Three of these contacts join a removable battery pack to the leads of a handheld instrument, carrying up to 0.7 A, so 24,000 are needed a year. Each is fixed by a 2 mm screw on a 4.2 mm boss; from that screw and the boss's face, the pack's end lies 9.5 mm ahead, and its contact plate is to be met 7 to 10 mm below the face, through an opening 4.8 mm wide that starts 5 mm ahead. A lead is soldered on behind the screw, the next contact sits 6 mm to the side, and the pack is pushed in across the contact each time it is changed.

The contact must keep pressing after many pack changes, so it is a strip of 301 spring steel, 4.4 × 0.3 mm, stamped and bent, then nickel-plated for contact and soldering. The width leaves 0.2 mm either side in the opening and 1.6 mm to the next contact.

From the screw the strip runs flat, turns down by 66° and, after 8.2 mm, turns on by 54°. The second bend is the contact point, 8.7 mm below the boss's face. The short end behind it leans away from the pack, so that the pack slides over a round and not over an edge. Bend radii are 1.2 mm, four thicknesses, which this hard strip needs.

Free, the bend stands 0.9 mm into the pack's place. Flexing from the boss's edge onward, that gives about 3 N, and 3 N × 8.8 mm / 0.066 mm³ = 400 MPa, moderate for spring strip. The hole is 2.2 mm, and a tail of 5.6 mm behind it takes the lead.

The model, in build123d:

```python
"""Battery contact."""

import math
from build123d import *

CLEAR = 2.2
LEAF_W = 4.4
LEAF_T = 0.3
LEAF_R = 1.2
LEAF_TAIL = 5.6
LEAF_RUN = [(11.2, -66), (8.2, -54), (3.2, 0)]  # straight, then bend; the pack presses it back 0.9


def make_leaf(run, width, thick, radius, hole_at, hole):
    """A spring strip along X with its hole at the origin, bent up (+) or down (-) after each straight."""
    with BuildPart() as leaf:
        end = Plane.YZ.offset(-hole_at) * Pos(0, thick / 2) * Face.make_rect(width, thick)
        for length, angle in run:
            way = end.normal_at()
            extrude(end, amount=length)
            end = Pos(way * length) * end
            if angle:
                up = way.cross(Vector(0, 1, 0)) * math.copysign(radius + thick / 2, angle)
                axis = Axis(end.center() + up, (0, -angle, 0))
                revolve(end, axis, abs(angle))
                end = end.rotate(axis, abs(angle))
        Cylinder(hole / 2, 1, mode=Mode.SUBTRACT)
    return leaf.part


LEAF = (LEAF_RUN, LEAF_W, LEAF_T, LEAF_R, LEAF_TAIL, CLEAR)

result = make_leaf(*LEAF)
```
